- Keeps grease in and dust out at one end of a fan bearing. There is no pressure across it.
- Carrier: a standing steel plate. Its flat inner face lies 6.32 mm from the bearing's centre plane and runs from a 33.3 mm hole to 40.5 mm in diameter.
- Running surface: a ground steel land, 32.5 mm in diameter, turning at up to 3,000 rpm. The land ends 7.2 mm from the centre plane at one end of the bearing and 6.7 mm at the other, each time in a lead-in that falls to 31.6 mm. Beyond the 7.2 mm end, from 8 to 12 mm from the centre plane, stands an eccentric cam, 30.9 mm in diameter and 0.8 mm off the axis, which the seal must pass.
- Room: the outer ring's bore is 40.5 mm and starts 5.5 mm from the centre plane. The turning ball cage reaches 3.8 mm from that plane.
- Plate and lip are pushed on together from outside.
- Lithium grease inside; dusty air at -20 to +60 °C outside.
- Two per bearing, 200,000 a year.

At 3,000 rpm the land passes at 5.1 m/s, so the lip must press lightly and still follow the shaft. NBR of 60 Shore A is soft enough and stands grease. It is compression moulded directly onto the primed plate, which holds it to size as it cures.

The bond is a band 2.1 mm wide, from 35.8 to 40 mm in diameter. From there the rubber reaches inward to 4.3 mm from the centre plane, 0.5 mm clear of the cage, and then turns back outward toward the land. This flare makes the lip trail as the seal is pushed on, and dirt from outside presses it shut.

The free bore is 31.9 mm, 0.3 mm a side under the land and just larger than the end of the lead-in, so it starts easily. At the cam end it must pass the cam first, whose high side stands up to 0.3 mm outside the free bore. The bore is 1 mm larger than the cam, so the seal slips over when held at least 0.3 mm toward the high side, and is then centred for the lead-in. The lip thins from 0.9 mm at its root to a 0.3 mm edge, with a 0.3 mm radius at the root. A loose core forms the space between lip and plate, and the lip is stretched off it.

CAD program (build123d, mm):

```python
"""Seal lip."""

from build123d import *

PLATE_T = 0.38
CROWN_Z = 6.7
LIP_D, LIP_Z, LIP_TIP = 31.9, 5.6, 0.3  # 0.3 a side tight on the land
LIP_ROOT_D, LIP_HEEL_Z, LIP_T, LIP_ROOT_R = 35.8, 4.3, 0.9, 0.3  # it flares outward, so it trails at fitting and dirt presses it shut
LIP_KNEE_D, LIP_KNEE_Z, LIP_HEEL_D, LIP_BOND_D, LIP_BOND_T = 33.1, 4.8, 37.5, 40, 0.9
BOND_Z = CROWN_Z - PLATE_T

tip, root, bond = LIP_D / 2, LIP_ROOT_D / 2, LIP_BOND_D / 2
with BuildPart() as lip:
    with BuildSketch(Plane.XZ) as section:
        Polygon((root, BOND_Z), (root, LIP_HEEL_Z + LIP_T), (tip, LIP_Z + LIP_TIP), (tip, LIP_Z), (LIP_KNEE_D / 2, LIP_KNEE_Z), (root, LIP_HEEL_Z),
                (LIP_HEEL_D / 2, LIP_HEEL_Z), (bond - LIP_BOND_T / 4, BOND_Z - LIP_BOND_T), (bond, BOND_Z), align=None)
        fillet(section.vertices().sort_by_distance((root, LIP_HEEL_Z + LIP_T))[0], LIP_ROOT_R)
    revolve(axis=Axis.Z)

result = lip.part
```
